A pool robot is pushed by water leaving a head that turns on a vertical axis; this is the head's outer hood and spout. Heights count from the fixed deck, and the outlet points to −90°. Inside sits a nozzle with its flat top at 22 mm, fixed from below by four 2.9 mm screws at 57 mm radius (−18°, 54°, 126°, 198°). Its duct, 37 mm wide and 20 mm high from the deck, ends at 60.5 mm radius. Two lugs on the nozzle, near 0° and 180°, reach 69.4 mm radius and up to its top. A lid disc of 65.4 mm radius, cut flat 62.5 mm from the axis on the outlet side with 35 mm corners, rests at 29 mm; its five 6 mm hooks, from 90° at 65 mm radius, catch at 20.5 mm. A finger rises to 4.2 mm, out to 69.5 mm radius. The jet gives 2 N. Sun, chlorinated water, 50,000 a year.

The hood is a cone with 2.5 mm walls, 79.3 mm in radius at its lower edge, which runs 4 mm above the deck. ASA keeps its colour in the sun, and one injection moulding forms hood, spout and seats.

The spout reaches 90 mm radius. Its passage narrows from 37 to 30 mm, then widens slightly outward so that a single slide can leave. It is open above and below, so cross bars tie its two cheeks together: two in the mouth, 5.6 mm apart, and two across the top.

The spout's inner walls are cut back to 6 mm above the deck within 71 mm radius, which clears the finger as the head turns. A window behind the spout lets in the nozzle's jet and reaches up to the disc's ledge, so air leaves the hood too.

Four bosses end at 22 mm for the nozzle. Five slots in the ledge pass the disc's hooks, which catch under short ribs.

The model, in CadQuery:

```python
"""Jet cap. The deck, from which the brief counts heights, is at z = 141."""

import math
import cadquery as cq

DRAFT, RIB_DRAFT = 1.0, 0.6
PILOT = 2.3
BOSS = 6.4
CAP_Z0, CAP_Z1, CAP_R0, CAP_R1, CAP_WALL = 145, 172, 79.3, 69.3, 2.5
DISC_R = 65.4
DISC_FLAT = 62.5
DISC_CORNER = 35
SEAT_Z = 170
SPOUT_R, SPOUT_HALF, SPOUT_SHOULDER, SPOUT_FLARE, SPOUT_BLEND = 90, 27.5, 14, 8, 7
CAP_GATE_Y = CAP_R0 - 0.6
GRILLE_HALF, DUCT_HALF, BAR_R, BAR_LEVELS = 15, 18.5, 85.5, (154.5, 162.5)
SNAP_START, SNAPS, SNAP_Z = 90, 5, 161.5
NOZZLE_SCREW_R, NOZZLE_SCREW_ANGLES = 57, (-18, 54, 126, 198)
NOZZLE_Z = 163
LUG_OUT = 69


def tan(degrees):
    return math.tan(math.radians(degrees))


def polar(radius, degrees):
    return radius * math.cos(math.radians(degrees)), radius * math.sin(math.radians(degrees))


def revolved(*corners):
    """Half section through (r, z) corners, revolved about z."""
    return cq.Workplane("XZ").polyline(corners).close().revolve(360, (0, 0, 0), (0, 1, 0))


def drafted(corners, z0, z1, angle=DRAFT):
    """A counterclockwise polygon at z0, extruded to z1; it narrows on the way by the draft angle, or widens if that is negative."""
    inset = abs(z1 - z0) * tan(angle)
    up = cq.Vector(0, 0, 1)
    near = [cq.Vector(x, y, z0) for x, y in corners]
    far = []
    for before, here, after in zip(near[-1:] + near[:-1], near, near[1:] + near[:1]):
        a = up.cross((here - before).normalized())
        b = up.cross((after - here).normalized())
        far.append(here + (a + b) * (inset / (1 + a.dot(b))) + up * (z1 - z0))
    sides = [[near[i - 1], near[i], far[i], far[i - 1]] for i in range(len(near))]
    faces = [cq.Face.makeFromWires(cq.Wire.makePolygon(points, close=True)) for points in (near, far, *sides)]
    return cq.Workplane(obj=cq.Solid.makeSolid(cq.Shell.makeShell(faces)))


def post(diameter, z0, z1, angle=RIB_DRAFT):
    """A round boss or core pin with that diameter at z0."""
    tip = diameter / 2 - abs(z1 - z0) * tan(angle)
    return revolved((0, z0), (diameter / 2, z0), (tip, z1), (0, z1))


def rib(x0, x1, y0, y1, z0, z1, angle=RIB_DRAFT):
    return drafted([(x0, y0), (x1, y0), (x1, y1), (x0, y1)], z0, z1, angle)


def cap_outline(radius, front, half, blend):
    """The cap seen from above at one height: a circle, with the spout blended into it."""
    flare = tan(SPOUT_FLARE)

    def side(r):
        """Where the right side of the spout crosses the circle of radius r."""
        a, b, c = 1 + flare**2, SPOUT_R - half * flare, half**2 + SPOUT_R**2 - r**2
        s = (b - math.sqrt(b**2 - a * c)) / a
        return half + s * flare, s - SPOUT_R

    (x0, y0), (x1, y1) = side(front), side(radius)
    wire = (
        cq.Workplane("XY")
        .moveTo(x0, y0)
        .lineTo(x1, y1)
        .threePointArc((0, radius), (-x1, y1))
        .lineTo(-x0, y0)
        .threePointArc((0, -front), (x0, y0))
        .close()
        .val()
    )
    face = cq.Face.makeFromWires(wire)
    face = face.fillet2D(blend, sorted(face.Vertices(), key=lambda v: v.Center().y)[-2:])
    face = face.fillet2D(1.5, sorted(face.Vertices(), key=lambda v: v.Center().y)[:2])
    return face.outerWire()


def cap_body(inset):
    """The cone of the cap with the round shoulders of its spout, moved in by inset."""
    top, shoulder = CAP_Z1 - inset, SPOUT_SHOULDER - inset
    root = top - shoulder
    levels = [(CAP_Z0 + (root - CAP_Z0) * k / 6, 0) for k in range(6)] + [
        (root + shoulder * math.sin(math.radians(a)) / math.sin(math.radians(78)), a)
        for a in (*range(0, 70, 10), 69, 78)
    ]
    sections = []
    for z, angle in levels:
        rise = z - CAP_Z0
        edge = 0 if inset else 1.4 * (angle / 78) ** 12
        radius = CAP_R0 - (CAP_R0 - CAP_R1) * rise / (CAP_Z1 - CAP_Z0) - 1.06 * inset - edge
        half = SPOUT_HALF - inset - rise * tan(2) - 0.8 * shoulder * (1 - math.cos(math.radians(angle)))
        outline = cap_outline(radius, SPOUT_R - inset - rise * tan(DRAFT), half, SPOUT_BLEND + inset)
        sections.append(outline.translate(cq.Vector(0, 0, z)))
    return cq.Workplane(obj=cq.Solid.makeLoft(sections))


def disc(by, z0, z1):
    radius, y = DISC_R + by, -DISC_FLAT - by
    x = math.sqrt(radius**2 - y**2)
    wire = cq.Workplane("XY").moveTo(-x, y).lineTo(x, y).threePointArc((0, radius), (-x, y)).close().val()
    face = cq.Face.makeFromWires(wire)
    face = face.fillet2D(DISC_CORNER + by, face.Vertices())
    return cq.Workplane(obj=cq.Solid.extrudeLinear(face, cq.Vector(0, 0, z1 - z0))).translate((0, 0, z0))


def duct_corners(by=0):
    half = [(DUCT_HALF + by, -DISC_FLAT - 2.7 + by), (GRILLE_HALF + by, 7 - SPOUT_R), (GRILLE_HALF + by + 0.9, -SPOUT_R - 40)]
    return [(-x, y) for x, y in half] + half[::-1]


ledge = SEAT_Z - 2
inner = (
    drafted(duct_corners(2.3), CAP_Z1, CAP_Z0, RIB_DRAFT)
    .intersect(cap_body(CAP_WALL / 2))
    .cut(post(2 * LUG_OUT + 4, CAP_Z0, CAP_Z0 + 2, 0))  # clears the finger that rises from the deck
)

bars = cq.Workplane("XY")
for z in BAR_LEVELS:
    bars = bars.union(revolved((BAR_R, z - 1.2), (SPOUT_R - 0.6, z - 1), (SPOUT_R - 0.6, z + 1), (BAR_R, z + 1.2)))
for inside, outside in ((BAR_R, SPOUT_R - 0.7), (75.5, 78)):
    bars = bars.union(
        revolved((inside, CAP_Z1 - 3), (outside, CAP_Z1 - 2.9), (outside, CAP_Z1 - 0.3), (inside, CAP_Z1 - 0.3))
    )
bars = bars.intersect(drafted(duct_corners(1), CAP_Z1, CAP_Z0, 0))

part = cap_body(0).cut(cap_body(CAP_WALL)).union(inner)

# ledge for the top disc, with bosses for the nozzle
part = (
    part.union(post(2 * CAP_R1 - 1, ledge, CAP_Z1 - 1.5, 0))
    .cut(disc(0.3, SEAT_Z, CAP_Z1 + 1))
    .cut(post(2 * NOZZLE_SCREW_R - 12, ledge - 1, SEAT_Z, 0))
)
for angle in NOZZLE_SCREW_ANGLES:
    place = (*polar(NOZZLE_SCREW_R, angle), 0)
    part = part.union(post(BOSS, NOZZLE_Z, ledge + 0.5, -RIB_DRAFT).translate(place))
    part = part.cut(post(PILOT, NOZZLE_Z, SEAT_Z, 0).translate(place))
for k in range(SNAPS):
    turn = (0, 0, 0), (0, 0, 1), SNAP_START + k * 360 / SNAPS
    part = part.union(rib(DISC_R + 0.45, DISC_R + 2, -4.5, 4.5, SNAP_Z, ledge + 0.5, -RIB_DRAFT).rotate(*turn))
    part = part.cut(rib(DISC_R - 2.6, DISC_R + 0.3, -3.5, 3.5, ledge - 0.1, SEAT_Z + 0.5, 0).rotate(*turn))
part = part.cut(drafted(duct_corners(), CAP_Z1 + 1, CAP_Z0 - 1, -RIB_DRAFT))

# window in the back of the spout, in line with the nozzle; it reaches up to the ledge, so that the air leaves the cap
part = part.cut(rib(0.2 - DUCT_HALF, DUCT_HALF - 0.2, -DISC_FLAT - 6, 2 - DISC_FLAT, CAP_Z0 - 1, ledge))
part = part.union(bars)
part = part.cut(rib(-20, 20, CAP_GATE_Y, CAP_R0 + 1, CAP_Z0 - 1, CAP_Z0 + 3, 0))  # land for the gate

result = part
```
